- Rear disc of a fan wheel, 355 across; carries six blades and drives them.
- z 0 is the face on which the blades stand; z rises towards the inlet.
- Motor: spigot 106 across and 4 high; its seat lies at z 4.1 and reaches radius 66. Six M5 on a 120 circle from 21.5°, and an M4 balance screw at 126.5°.
- Blades, 60° apart, the first turned by −11°: 1.9 thick, concave face through x, y = 50, 58.9; 5, 87.3; −45, 100; −110, 92.6; −165, 61.5.
- Blade tabs: centred at x −10, −33, −56, −79, −108 and −143, 15.7 long, upset under the disc.
- At 1,590 rpm each blade pulls outward with 335 N, shared with a front disc. Starting torque 4 Nm.
- Clean, damp air.
- 20,000 a year.

The disc has to be light, take upset tabs and not rust, so it is pressed from 1.9 mm 5052-H32 sheet. At this volume a press tool pays.

The motor's seat is at z 4.1 and the sheet's underside at −1.9, so the middle is dished up by 6, between radii 71.5 and 84.5. The step also stiffens the disc, as does the rim, which is turned down 5.5 below the sheet.

The bore is 106.2, 0.1 clear all round on the spigot, so the spigot centres the wheel and the 5.5 mm screw holes need not. The 36 slots are 16 × 2.4: 0.3 longer than the tabs, and wide enough for their slight curve. Upsetting fills the rest. Bore, screw holes and slots are pierced after forming, in one setting, so the blades stand true to the bore. The balance screw's hole is drilled last.

The model, in CadQuery:

```python
"""Back plate."""

import math
import cadquery as cq

WHEEL_R, BLADE_SHEET = 177.5, 1.9
SHEET = 1.9  # the back plate
LIP_H, LIP_BEND = 5.5, 2.5
DISH_H, DISH_TOP_R, DISH_FOOT_R, DISH_BEND = 6, 71.5, 84.5, 22
SCREWS, SCREW_CIRCLE, SCREW_ANGLE, SCREW_HOLE = 6, 120, 21.5, 5.5
TRIM_ANGLE, TRIM_HOLE = SCREW_ANGLE + 105, 4.5  # the balance screw; its angle differs from fan to fan
BLADES, BLADE_ANGLE = 6, -11
CAMBER_Z = (-10, 120)
CAMBER = [(50, 58.5, 65.5), (5, 86.5, 99.5), (-45, 99.5, 108), (-110, 92.5, 93.5), (-165, 61.5, 61.5)]  # x, then y at both heights
FOOT_TABS = (-10, -33, -56, -79, -108, -143)  # closest behind the overhanging nose
FOOT_SLOT_L = 16
SLOT_W = 2.4
SPIGOT_D = 106

CAMBER_FACE = cq.Face.makeRuledSurface(
    *(cq.Edge.makeSpline([cq.Vector(row[0], row[k], z) for row in CAMBER]) for k, z in enumerate(CAMBER_Z, 1))
)


def on_blade(x, z, out=0):
    """The point that lies `out` beyond the blade's concave face."""
    line = cq.Edge.makeLine(cq.Vector(x, 0, z), cq.Vector(x, 2 * WHEEL_R, z))
    # the face splits the line where they cross, between its two ends
    at = sorted(line.split(CAMBER_FACE).Vertices(), key=lambda v: v.Y)[1].Center()
    normal = CAMBER_FACE.normalAt(at).normalized()
    return at + normal * math.copysign(out, normal.y)


def tab_plane(x):
    """Where the tab at x comes out of its disc: x along the blade, z away from it."""
    at, along = on_blade(x, -SHEET, BLADE_SHEET / 2), on_blade(x + 1, -SHEET) - on_blade(x - 1, -SHEET)
    return cq.Plane(origin=(at.x, at.y, -SHEET), xDir=along, normal=(0, 0, -1))


def slot_places(tabs):
    places = [cq.Location(tab_plane(x)) for x in tabs]
    return [
        cq.Location((0, 0, 0), (0, 0, 1), BLADE_ANGLE + 360 / BLADES * i) * place
        for i in range(BLADES)
        for place in places
    ]


# underside and top of the sheet, running outward: (r, z), with (r, z, radius) at each bend
PLATE_LINE = [
    (SPIGOT_D / 2 + 0.1, DISH_H - SHEET), (DISH_TOP_R, DISH_H - SHEET, DISH_BEND), (DISH_FOOT_R, -SHEET, DISH_BEND),
    (WHEEL_R - SHEET, -SHEET, LIP_BEND + SHEET), (WHEEL_R - SHEET, -SHEET - LIP_H),  # the rim
]
MITER = SHEET * math.tan(math.atan2(DISH_H, DISH_FOOT_R - DISH_TOP_R) / 2)
TOP_LINE = [
    (SPIGOT_D / 2 + 0.1, DISH_H), (DISH_TOP_R + MITER, DISH_H, DISH_BEND + SHEET),
    (DISH_FOOT_R + MITER, 0, DISH_BEND - SHEET),
    (WHEEL_R, 0, LIP_BEND + 2 * SHEET), (WHEEL_R, -SHEET - LIP_H),  # the rim
]

corners = PLATE_LINE + TOP_LINE[::-1]
profile = cq.Sketch().polygon([c[:2] for c in corners + corners[:1]])
for r, z, radius in PLATE_LINE[1:-1] + TOP_LINE[1:-1]:
    profile = profile.reset().vertices(cq.selectors.NearestToPointSelector((r, z, 0))).fillet(radius)
profile.reset()

foot_slots = cq.Workplane("XY").pushPoints(slot_places(FOOT_TABS)).box(FOOT_SLOT_L, SLOT_W, 4 * SHEET)

result = (
    cq.Workplane("XZ")
    .placeSketch(profile)
    .revolve(360, (0, 0, 0), (0, 1, 0))
    .cut(foot_slots)
    .copyWorkplane(cq.Workplane("XY", origin=(0, 0, DISH_H)))
    .polarArray(SCREW_CIRCLE / 2, SCREW_ANGLE, 360, SCREWS)
    .hole(SCREW_HOLE)
    .polarArray(SCREW_CIRCLE / 2, TRIM_ANGLE, 360, 1)
    .hole(TRIM_HOLE)
)
```
